A piston has to drive two gripper jaws outward and inward, and this part links them. Put the datum where its rod meets its head, z up; at rest that plane stops against the body.

Above, the rod slides in a 7 mm bore and passes O-rings 7 x 1.5 at z 6 and z 18.5, in grooves 9.4 mm in diameter. It ends in the piston: a 7 mm pilot up to z 23.2, then a socket 6.3 x 5.05 with its long side along jaw travel and its floor at z 25.5. An M3 screw reaches 11.7 below that floor.

Below, each jaw has a T-slot at 24° to z, closing toward the centre going down. Square to the slope from the datum, it is 8.1 wide out to 4.1, 4.1 wide out to 6.74, and 8.1 wide out to 9.86. There is room down to z −5.6.

The piston pulls up with 352 N at most, and each jaw resists with 310 N. Greased, dry hall, 1,500 a year.

Both the rod and the wings slide under load, so this is 16MnCr5, case hardened and ground. The rod is turned first, and the wings and flats are milled on the same blank.

Each wing is 3 mm thick and 7.9 mm wide on a 3.5 mm web, which leaves 0.06 mm of play to each working face of the slot. The head is 5 mm high. The web's section of at least 3.5 × 5 mm sees about 310/17.5 = 18 MPa from the jaw's pull. Cropped wing tips and flared grooves let the wings find the T-slots.

The rod is 6.95 mm, with a taper 1.3 mm long that opens the O-rings. Above it a 6 mm tenon with flats 5 mm apart passes them without touching and keeps the piston from turning. Its end seats on the socket floor, so the screw clamps metal to metal. The M3 thread is 12.5 mm deep and is kept free of the case, so it stays soft.

The part in CadQuery (millimetres):

```python
"""Wedge hook."""

from math import cos, radians, tan
import cadquery as cq

TAP_DRILL = {2: 1.6, 2.5: 2.05, 3: 2.5, 4: 3.3, 5: 4.2}
EDGE = 0.15
LEAD_IN, DRILL_ANGLE = 0.3, 118
WIDTH = 30
WEDGE_ANGLE = 24
SLOPE = tan(radians(WEDGE_ANGLE))
WEDGE_W, WEDGE_H, WEB_W = 7.9, 5, 3.5
CORE_FACE, HOOK_FACE, WING_FACE = 4, 6.8, 9.8  # square to the slope, from the rod's root
WEDGE_L = 2 * (WING_FACE / cos(radians(WEDGE_ANGLE)) - LEAD_IN)
HOOK_LEAD_L = 0.7
ROD_BORE, ROD_PLAY, ROD_L = 7, 0.05, 25.5  # the anodised coat in the aluminium bore takes 0.025 of the play
ROD_D = ROD_BORE - ROD_PLAY
ROD_LEAD_L = 1.3  # taper that opens the seals
TENON_D, TENON_FLATS, TENON_L = 6, 5, 2.5  # clocks the piston, and passes the seals without touching
ROD_THREAD, ROD_DRILL = 12.5, 14.5


def drill_point(d, angle=DRILL_ANGLE):
    return d / 2 / tan(radians(angle / 2))


def tapped(body, z, size, thread, drill, mouth=EDGE):
    """Metric tapped hole on the z axis, with the tap drill running on below the thread."""
    r, drill_r = size / 2, TAP_DRILL[size] / 2
    hole = (
        cq.Workplane("XZ")
        .polyline([(0, z), (r + mouth, z), (r, z - mouth), (r, z - thread), (drill_r, z - thread),
                   (drill_r, z - drill), (0, z - drill - drill_point(2 * drill_r))])
        .close()
        .revolve(360, (0, 0, 0), (0, 1, 0))
    )
    return body.cut(hole)


def slope_x(face, z):
    """x of a slanted face of the wedge at the height z above the rod's root."""
    return face / cos(radians(WEDGE_ANGLE)) + z * SLOPE


def groove(side):
    """Outline (x, z) of the groove behind a wing, with its flared mouth."""
    return [(side * slope_x(face, z), z) for face, z in (
        (CORE_FACE, -WEDGE_H), (HOOK_FACE, -WEDGE_H), (HOOK_FACE, -HOOK_LEAD_L),
        (HOOK_FACE + LEAD_IN, 0), (CORE_FACE - LEAD_IN, 0), (CORE_FACE, -HOOK_LEAD_L))]


# The origin lies at the rod's root
wedge = (
    cq.Workplane("XZ")
    .polyline([(s * slope_x(WING_FACE, z), z) for s, z in ((-1, -WEDGE_H), (1, -WEDGE_H), (1, 0), (-1, 0))])
    .close()
    .extrude(WEDGE_W / 2, both=True)
)

# The cropped wing tips lead into the T-slots
wedge = wedge.intersect(cq.Workplane("XY").box(WEDGE_L, WIDTH, 4 * WEDGE_H))

# Four grooves with flared mouths, in which the jaws' lips hook behind the wings
for y in (-WEB_W / 2, WEDGE_W / 2):
    wedge = wedge.cut(
        cq.Workplane("XZ", origin=(0, y, 0))
        .polyline(groove(-1)).close()
        .polyline(groove(1)).close()
        .extrude((WEDGE_W - WEB_W) / 2)
    )
wedge = wedge.edges("|X and >Z").edges("<X or >X").chamfer(LEAD_IN)

# Rod with a two-flat tenon, tapped for the piston screw
neck = ROD_L - TENON_L
rod = (
    cq.Workplane("XZ")
    .polyline([(0, 0), (ROD_D / 2, 0), (ROD_D / 2, neck - ROD_LEAD_L), (TENON_D / 2, neck),
               (TENON_D / 2, ROD_L - LEAD_IN), (TENON_D / 2 - LEAD_IN, ROD_L), (0, ROD_L)])
    .close()
    .revolve(360, (0, 0, 0), (0, 1, 0))
)
for side in (-1, 1):
    rod = rod.cut(
        cq.Workplane("YZ")
        .polyline([(side * y, z) for y, z in (
            (TENON_FLATS / 2, neck), (ROD_D, neck), (ROD_D, ROD_L),
            (TENON_FLATS / 2 - LEAD_IN, ROD_L), (TENON_FLATS / 2, ROD_L - LEAD_IN))])
        .close()
        .extrude(ROD_D, both=True)
    )
wedge = tapped(wedge.union(rod), ROD_L, 3, ROD_THREAD, ROD_DRILL)

result = wedge
```
